- Carries flasks in an orbital shaker, and lifts off without tools to be washed.
- Load: 10 kg spread over it, swung at a throw of 12.7 mm and 400 rpm: 223 N sideways.
- Flask clamps are fixed from above with M4 screws on a 28.4 mm grid, using every second point like the dark squares of a chessboard, with one point at the centre.
- Below is a square frame with eight rubber cushions, two a side, 170 mm from the middle of the side. The tray lies on their tops, 10 mm above the frame. Their outer crests are 210.3 mm from the centre, and want 0.3 mm of squeeze to hold the tray without play.
- A latch on the frame stands 8.2 mm high, 138 mm in front of the centre.
- Swinging room: 444 mm square for the tray itself.
- Two rod handles are welded on top, 205 mm either side.
- Warm, damp air. 400 a year.

The cushions can hold the tray only from outside, so its four edges turn down as lips. Their inner faces are 210 mm from the centre, which gives the 0.3 mm squeeze. In 1.5 mm sheet that makes the tray 423 mm square, well inside its room. The lips are 19 mm deep: they reach past the crests and stiffen the edges.

It must survive washing and take welded handles, so it is stainless 304. With the edges held up, 10 kg sags the middle by about 1.2 mm, and the latch has 1.8 mm.

Sheet of 1.5 mm holds only two turns of M4 thread. Each hole is therefore drawn down into a collar 1.2 mm long, for 2.7 mm of thread, nearly four turns. There are 121: the 113 chessboard points and eight more between them.

A turret punch makes notches and collars with stock tools; then the lips are bent.

The model, in CadQuery:

```python
"""Tray."""

import cadquery as cq


def grid(xs, ys):
    return [(x, y) for y in ys for x in xs]


TRAY, TRAY_T, TRAY_LIP = 423, 1.5, 19
HOLE_PITCH, COLLAR_H = 28.4, 1.2
TRAY_HOLES = [(i * HOLE_PITCH, j * HOLE_PITCH) for i, j in grid(range(-7, 8), range(-7, 8)) if (i + j) % 2 == 0 or {abs(i), abs(j)} == {1, 6}]

half = TRAY / 2 - 2 * TRAY_T

# sheet with a flange bent down on two opposite edges
channel = (
    cq.Workplane("XZ")
    .hLine(half)
    .tangentArcPoint((2 * TRAY_T, -2 * TRAY_T))
    .vLineTo(-TRAY_LIP)
    .hLine(-TRAY_T)
    .vLineTo(-2 * TRAY_T)
    .tangentArcPoint((-TRAY_T, TRAY_T))
    .hLineTo(0)
    .mirrorY()
    .extrude(half, both=True)
)

tray = (
    channel.union(channel.rotate((0, 0, 0), (0, 0, 1), 90))
    .copyWorkplane(cq.Workplane("XY"))
    # tapped collars M4 for flask clamps
    .pushPoints(TRAY_HOLES)
    .circle((4 + TRAY_T) / 2)
    .extrude(-(TRAY_T + COLLAR_H))
    .pushPoints(TRAY_HOLES)
    .hole(4, 5)
)

result = tray
```
